Design the carrier for the control units in a mobile robot's cabinet. It has to straddle the battery. Datum: top of the chassis plate, z = 0, cabinet's centre x = y = 0.

The battery is 380 x 200 x 170 high, its foot 426 long in x, and it slides out toward −y. The chassis has M6 threads at x = ±297, y = ±90. Frame posts and brackets leave |x| < 310 and |y| < 160 free. Keep the top below z = 235, as cables arch over the units.

Seven units, 8.4 kg together, are screwed down from above with M4 at these x, y:
- −271 and −129, at 105 and again at 10
- −106 and 36, at 100
- 59 and 211, at 100
- −266 and −114, at −95
- −96 and 166, at 5
- −86 and 256, at −95

Nobody can hold a nut underneath. Fifty a year.

The part is a table over the battery, so one sheet bent to a hat is enough: top, two legs and two feet, with both long sides open for the battery to slide out. It is 3.04 mm 5052 aluminium, which bends at a radius equal to its thickness and needs no paint here.

The top is 564 x 300 mm at z = 210 and leaves 37 mm above the battery. The feet are 26 mm wide and end at x = ±308, inside the posts. If the legs gave no stiffness at all, 82 N spread over the 558 mm span would sag it 3.8 mm; the bent legs reduce that.

Fourteen clinch nuts take the M4 screws from above. Their holes are drilled after bending, because those at x = −271 end only 2.2 mm from the bend. The rims of those two nuts set the length of the top: they end 1 mm short of the bend, so the nuts seat flat. With a 560 mm top and 28 mm feet, the rims would run about 1 mm onto the curve, where the underside already curves down 0.2 mm. Each leg has a 200 x 120 mm window that saves weight.

The model, in build123d:

```python
"""Tray. Bridges the battery and carries the controls"""

import math
from build123d import *

SHEET_T = 3.04
CLEAR = {2: 2.4, 2.5: 2.9, 3: 3.4, 4: 4.5, 5: 5.5, 6: 6.6, 8: 9, 10: 11}
CLINCH_HOLE = 5.4  # for a clinch nut M4
SILL = 200
TRAY, TRAY_TOP, TRAY_FOOT = (564, 300), 410, 26  # the rims of the outermost clinch nuts end 1 short of the bend
TRAY_SCREWS = (TRAY[0] + 2 * TRAY_FOOT - 22, 180)
CONTROLS = {
    "Distributor": ((130, 50, 40), (-200, 105), 4, 450, "fused DC distributor 58 V: 35 A drives, 10 A converter, 5 A arm logic"),
    "Contactor unit": ((130, 70, 65), (-35, 100), 5, 900, "two safety contactors in series 48 V 50 A, coils 24 V, outputs fused 15, 15 and 5 A, with braking resistor"),
    "Converter": ((130, 60, 40), (-200, 10), 3, 600, "DC converter 48 V to 24 V 240 W, outputs fused 3 and 7.5 A"),
    "Wheel drive": ((140, 80, 35), (135, 100), 5, 550, "two-axis servo drive 48 V 15 A with 24 V logic supply, safe stop inputs, brake and encoder outputs and CAN"),
    "Arm controller": ((140, 90, 60), (-190, -95), 7, 2400,
                       "robot arm controller 48 V 15 A with 24 V logic supply, safe stop inputs, safe axis limits, safe brake output, brake release input and braking chopper; "
                       "electronic fuses: drives 6.5 A (25 A for 2 s), logic, brakes and tool 1 A, release 0.2 A"),
    "Safety controller": ((250, 80, 55), (35, 5), 16, 700, "two-channel safety controller 24 V 6 W with speed monitor and Ethernet switch, outputs limited to 1 A"),
    "Computer": ((330, 90, 55), (85, -95), 15, 2800, "fanless industrial computer 24 V 45 W with radio, CAN and outputs limited to 1 A"),
}
DOWN = (Align.CENTER, Align.CENTER, Align.MAX)
FLIP = Rot(180, 0, 0)
FACING = {"+x": Rot(0, 90, 0), "-x": Rot(0, -90, 0), "+y": Rot(-90, 0, 0), "-y": Rot(90, 0, 0), "+z": Rot(0, 0, 0), "-z": FLIP}


def at(x, y, z, facing="+z"):
    return Pos(x, y, z) * FACING[facing]


def grid_of(size, z=0.0, centre=(0, 0), facing="+z"):
    return [at(centre[0] + i * size[0] / 2, centre[1] + k * size[1] / 2, z, facing) for i in (-1, 1) for k in (-1, 1)]


def outline(corners):
    """A face through corners (x, y); a third number rounds that corner or, if negative, chamfers it."""
    points, edges, ends = [Vector(c[0], c[1]) for c in corners], [], []
    for k, (corner, p) in enumerate(zip(corners, points)):
        size = corner[2] if len(corner) > 2 else 0
        back, on = (points[k - 1] - p).normalized(), (points[(k + 1) % len(points)] - p).normalized()
        half = math.radians(back.get_angle(on)) / 2
        leg = size / math.tan(half) if size > 0 else -size
        a, b = p + back * leg, p + on * leg
        ends.append((a, b))
        if size > 0:
            edges.append(Edge.make_three_point_arc(a, p + (back + on).normalized() * (size / math.sin(half) - size), b))
        elif size:
            edges.append(Edge.make_line(a, b))
    edges += [Edge.make_line(a[1], b[0]) for a, b in zip(ends, ends[1:] + ends[:1]) if (a[1] - b[0]).length > 1e-6]
    face = Face(Wire(edges))
    return face if face.normal_at().Z > 0 else -face


def folded(line, t, radius):
    """The section of a bent sheet that lies to the left of the line; radius is the inner one."""
    points = [Vector(*p) for p in line]
    ways = [(b - a).normalized() for a, b in zip(points, points[1:])]
    right, left = [], []
    for p, a, b in zip(points, ways[:1] + ways, ways + ways[-1:]):
        q, turn = p + Vector(-a.Y - b.Y, a.X + b.X) * (t / (1 + a.dot(b))), round(a.cross(b).Z, 6)
        right.append((p.X, p.Y, turn and radius + t * (turn > 0)))
        left.append((q.X, q.Y, turn and radius + t * (turn < 0)))
    return outline(right + left[::-1])


def prism(face, axis, start, end, mode=Mode.ADD):
    """Extrudes a section drawn in (y, z), (x, z) or (x, y) along x, y or z."""
    plane, way = {"x": (Plane.YZ, Vector(1, 0, 0)), "y": (Plane.XZ, Vector(0, 1, 0)), "z": (Plane.XY, Vector(0, 0, 1))}[axis]
    extrude(Pos(way * start) * (plane * face), end - start, dir=way, mode=mode)


def oblong(size, radius=0.0, centre=(0, 0)):
    return outline([(centre[0] + i * size[0] / 2, centre[1] + k * size[1] / 2, radius) for i, k in ((-1, -1), (1, -1), (1, 1), (-1, 1))])


def holes(places, d, depth):
    with Locations(*places):
        Cylinder(d / 2, depth, align=DOWN, mode=Mode.SUBTRACT)


def control_screws(name, z):
    size, place = CONTROLS[name][:2]
    return [Pos(place[0] + side * (size[0] / 2 + 6), place[1], z) for side in (-1, 1)]


t, x, high = SHEET_T, TRAY[0] / 2, TRAY_TOP - SILL
with BuildPart() as tray:
    prism(folded([(x + TRAY_FOOT, t), (x, t), (x, high), (-x, high), (-x, t), (-x - TRAY_FOOT, t)], t, t), "y", -TRAY[1] / 2, TRAY[1] / 2)
    holes([p for name in CONTROLS for p in control_screws(name, high)], CLINCH_HOLE, t)
    holes(grid_of(TRAY_SCREWS, t), CLEAR[6], t)
    prism(oblong((200, 120), 15, (0, high / 2)), "x", -x, x, Mode.SUBTRACT)

result = tray.part
```
